When a circuit breaker rolls into its cradle, a lever at each side lifts the safety shutter off the live contacts. Sizes are from the lever's pivot, rearward and up.

- Pivot: a fixed stud with an 8 mm journal.
- Drive: a 10 mm pin on the breaker, 20 mm below the pivot, moves straight back from 35 to 95 mm.
- Shutter: a 2 mm sheet, 163.5 mm back, lifted by the top edge of a slot 12 mm wide. That edge must stand at +42 when open and be free to fall to -13.
- It must be fully open, within 0.1 mm, once the pin has reached 71 mm.
- With the breaker out, the lever lies on a fixed 10 mm pin at 77.7 back, 49.6 down.
- Load: a few newtons. The gap between the side walls is 23 mm.
- 2,000 a year.

With only a few newtons to lift, this is a flat profile: S235 sheet 3 mm thick, laser-cut, reamed at the pivot and zinc-plated.

The lower edge does the work. It begins with a ramp that meets the pin at 45° while the lever is down, and flattens to 25° as it rises. Then comes a straight part, 15 mm below the pivot and parallel to the pin's travel. It starts at about 72 mm, with a 20 mm radius leading into it, so the shutter is up in time and stays still for the rest of the stroke.

The nose is rounded to 5 mm radius, so that it slides under the slot's edge as the lever swings. When the lever drops 20° onto its rest, the nose sinks about 3.7 mm further than the shutter, which therefore always shuts fully.

CAD program (CadQuery, mm):

```python
"""Shutter lever."""

from math import atan2, degrees, dist
import cadquery as cq

FRAME_T = 3.04
SHUTTER_PIVOT = (200, 320)
SHUTTER_NOSE = (365, 357)
SHUTTER_PIN = (295, 300)


def heading(a, b):
    return degrees(atan2(b[1] - a[1], b[0] - a[0]))


def less(a, b):
    return a[0] - b[0], a[1] - b[1]


nose, rest = less(SHUTTER_NOSE, SHUTTER_PIVOT), SHUTTER_PIN[1] + 5 - SHUTTER_PIVOT[1]
heel = (130, nose[1] - 11)

arm = (
    cq.Workplane("YZ")
    .polyline([(0, -2), (37, -0.5), (68, rest), (108, rest), (140, nose[1] - 11), (140, nose[1] - 3), (37, 16), (0, 10)])
    .close()
    .extrude(FRAME_T / 2, both=True)
    .edges(cq.selectors.NearestToPointSelector((0, 68, rest)))
    .fillet(20)
    .edges(cq.selectors.NearestToPointSelector((0, 108, rest)))
    .fillet(5)
)

hub = cq.Workplane("YZ").circle(20 / 2).extrude(FRAME_T / 2, both=True)

tip = (
    cq.Workplane("YZ")
    .pushPoints([((heel[0] + nose[0]) / 2, (heel[1] + nose[1]) / 2)])
    .slot2D(dist(heel, nose) + 10, 10, heading(heel, nose))
    .extrude(FRAME_T / 2, both=True)
)

bore = cq.Workplane("YZ").circle(8 / 2).extrude(FRAME_T, both=True)

result = arm.union(hub).union(tip).cut(bore)
```
